- Inner wall of a toy robot's foot, with the hip swivel and its magnet. One piece for left and right.
- Datum: hip axis, at this part's outer rim; z points into the foot.
- Hip: socket 11.4 mm across, 1.0 deep, in a flat land 16 x 9. Magnet 1.2 behind its floor.
- Foot cup, in ABS: joint at z = 2.5, wall 1.5 thick, ridges 0.4 high. Edge: arc of 21 at (16.5, 0), arc of 16.5 at (-16.5, 0), and their tangents. Tubes of 2.8 bore at (-16.5, 0) and (22, 0).
- Sleeve in the cup: 8.9 bore, 10.9 outside, on the axis, standing on the cup's floor and ending at the joint.
- Magnet disc 8 x 3, stopped by the cup at z = 3.2.
- Friction must hold 5.4 mN·m at about 4.1 N of pull.
- 1 kg from 100 mm on the swivel; hand washing.
- Make 200,000 a year.

With a friction coefficient of 0.3, a pull of 4.1 N has to act at 5.4 / (0.3 × 4.1) = 4.4 mm or more. A pad 15 mm across, bearing outside the socket's mouth, acts at about 6.75 mm and holds 8.3 mN·m. It stands 0.2 mm above the rim so that nothing else touches the hip.

The spigot inside it is 11 mm across and 0.8 high. The disc drops into a bore of 8.2 mm behind 0.9 mm of wall, and a collar round the bore gives the cup's sleeve a flat face to weld to.

The outline is symmetric about its long axis, and both pins lie on that axis, so one lid serves either foot. A lip 2 mm high guides it into the cup with 0.15 mm of play.

I injection mould it in ABS in a straight pull. The plate is 1.5 mm thick and can dish only a little under a blow. The rim lies 1.0 mm behind the spigot's tip, too far to share the load before the plate yields. So the cup's sleeve, welded to the collar, has to prop the spigot and carry the blow through to the cup's floor.

The model, in build123d:

```python
"""Foot lid."""

import math
from build123d import *

WALL = 1.5  # head, arms and feet
RIB = 0.9  # at the tip
WELD_RIB = 1  # at the tip of a rib or sleeve that is welded
DRAFT = 1
RIB_DRAFT = 0.5
LEAST_CORNER = 0.9
ROOT_R = 0.4  # inside corners
LEAD_IN = 0.3
PLAY = 0.15  # a side, between the two mouldings of a block
TUBE_BORE = 2.8
PIN_LENGTH = 3
MAGNET_SEAT_D = 8.2
MAGNET_SKIN = 0.9  # the wall over a limb's magnet
SLEEVE_BORE = 8.9  # the tube that shuts a limb's magnet in and props its spigot
PAD_D = 15  # thrust ring
PAD_H = 0.2  # above all else on that side of its block
SPIGOT_D = 11
SPIGOT_H = 0.8
SEAM = 2.5
EDGE_R = 1
RIM_W = 1.5
PANEL_DEPTH = 0.5
PANEL_SLOPE = 25
LIP_H = 2
LIP_W = 1.1
LIP_DRAFT = 3
LID_INSIDE = PANEL_DEPTH + WALL
LIMB_MAGNET_Z = MAGNET_SKIN - SPIGOT_H - PAD_H
HEEL = (16.5, 0, 21)
NOSE = (-16.5, 0, 16.5)
FOOT = [HEEL, NOSE]
FOOT_PINS = [NOSE[:2], (22, 0)]


def lean(height, angle=DRAFT):
    """How far a drafted wall moves in over its height."""
    return height * math.tan(math.radians(angle))


def outline(circles, inset=0.0, z=0.0):
    """The face inside the arcs and tangents round the circles, drawn in by inset, at height z."""
    rounds = [(Vector(x, y), r) for x, y, r in circles]
    normals = [
        (b - a).normalized().rotate(Axis.Z, -math.degrees(math.acos((ra - rb) / (b - a).length)))
        for (a, ra), (b, rb) in zip(rounds, rounds[1:] + rounds[:1])
    ]
    arcs = []
    for (centre, r), before, after in zip(rounds, normals[-1:] + normals[:-1], normals):
        radius = max(r - inset, LEAST_CORNER) if r > 0 else r - inset
        centre -= (before + after) * ((radius - r + inset) / (1 + before.dot(after)))
        arcs.append((centre + before * radius, centre + after * radius, before.rotate(Axis.Z, 90)))
    with BuildSketch(Plane.XY.offset(z), mode=Mode.PRIVATE) as face:
        with BuildLine():
            for (start, end, way), following in zip(arcs, arcs[1:] + arcs[:1]):
                TangentArc(start, end, tangent=way)
                Line(end, following[0])
        make_face()
    return face.sketch


def edges_at(part, z):
    """The edges that lie level at height z."""
    return part.edges().filter_by_position(Axis.Z, z - 0.01, z + 0.01).filter_by(lambda edge: edge.bounding_box().size.Z < 0.01)


def turned(*points):
    """A solid of revolution about z, from the (radius, z) corners of its side."""
    with BuildPart(mode=Mode.PRIVATE) as solid:
        with BuildSketch(Plane.XZ):
            Polygon((0, points[0][1]), *points, (0, points[-1][1]), align=None)
        revolve(axis=Axis.Z)
    return solid.part


def pin(length, proud=PIN_LENGTH, play=PLAY):
    """A cross-shaped pin from its root at z = 0 up to its tip, which stands proud of the seam."""
    tip, web = TUBE_BORE / 2 - play - lean(proud, RIB_DRAFT), RIB + 2 * lean(length, RIB_DRAFT)
    with BuildPart(mode=Mode.PRIVATE) as part:
        with BuildSketch():
            Rectangle(2 * TUBE_BORE, web)
            Rectangle(web, 2 * TUBE_BORE)
        extrude(amount=length, taper=RIB_DRAFT)
        add(turned((tip + lean(length, RIB_DRAFT), 0), (tip, length - 2 * LEAD_IN), (tip - LEAD_IN, length)), mode=Mode.INTERSECT)
    return part.part


def spigot(pad_h):
    """The male joining face: the pad's thrust ring at z = 0, the spigot below it, the pad's root at pad_h."""
    return turned(
        (SPIGOT_D / 2 - LEAD_IN, -SPIGOT_H),
        (SPIGOT_D / 2, LEAD_IN - SPIGOT_H),
        (SPIGOT_D / 2, 0),
        (PAD_D / 2, 0),
        (PAD_D / 2 + lean(pad_h), pad_h),
    )


circles = FOOT
pins = FOOT_PINS
joint = True

with BuildPart() as part:
    extrude(outline(circles, 0, SEAM), -SEAM, taper=DRAFT)
    fillet(part.edges().group_by(Axis.Z)[0], EDGE_R)
    extrude(outline(circles, RIM_W), PANEL_DEPTH, taper=PANEL_SLOPE, mode=Mode.SUBTRACT)
    fillet(edges_at(part, PANEL_DEPTH), ROOT_R)
    # Inside; the gap beside the lip takes the weld's flash
    extrude(outline(circles, WALL + PLAY, SEAM), LIP_H, taper=LIP_DRAFT)
    extrude(outline(circles, WALL + PLAY + LIP_W, SEAM + LIP_H), LID_INSIDE - SEAM - LIP_H, taper=DRAFT, mode=Mode.SUBTRACT)
    floor = part.faces().filter_by(Plane.XY).filter_by_position(Axis.Z, LID_INSIDE - 0.01, LID_INSIDE + 0.01).sort_by(SortBy.AREA)[-1]
    fillet(floor.edges(), ROOT_R)
    short_pin = pin(SEAM - LID_INSIDE + PIN_LENGTH)
    with Locations(*[(x, y, LID_INSIDE) for x, y in pins]):
        add(short_pin)
    if joint:
        # Pad and spigot, the collar that the cup's sleeve is welded to, and the magnet's seat
        add(Pos(0, 0, -PAD_H) * spigot(PANEL_DEPTH + PAD_H))
        bore, collar = MAGNET_SEAT_D / 2, SLEEVE_BORE / 2 + WELD_RIB + PLAY
        add(turned((collar + SEAM - LID_INSIDE, LID_INSIDE), (collar, SEAM)))
        add(turned((bore, LIMB_MAGNET_Z), (bore, SEAM - LEAD_IN), (bore + LEAD_IN, SEAM)), mode=Mode.SUBTRACT)

result = part.part
```
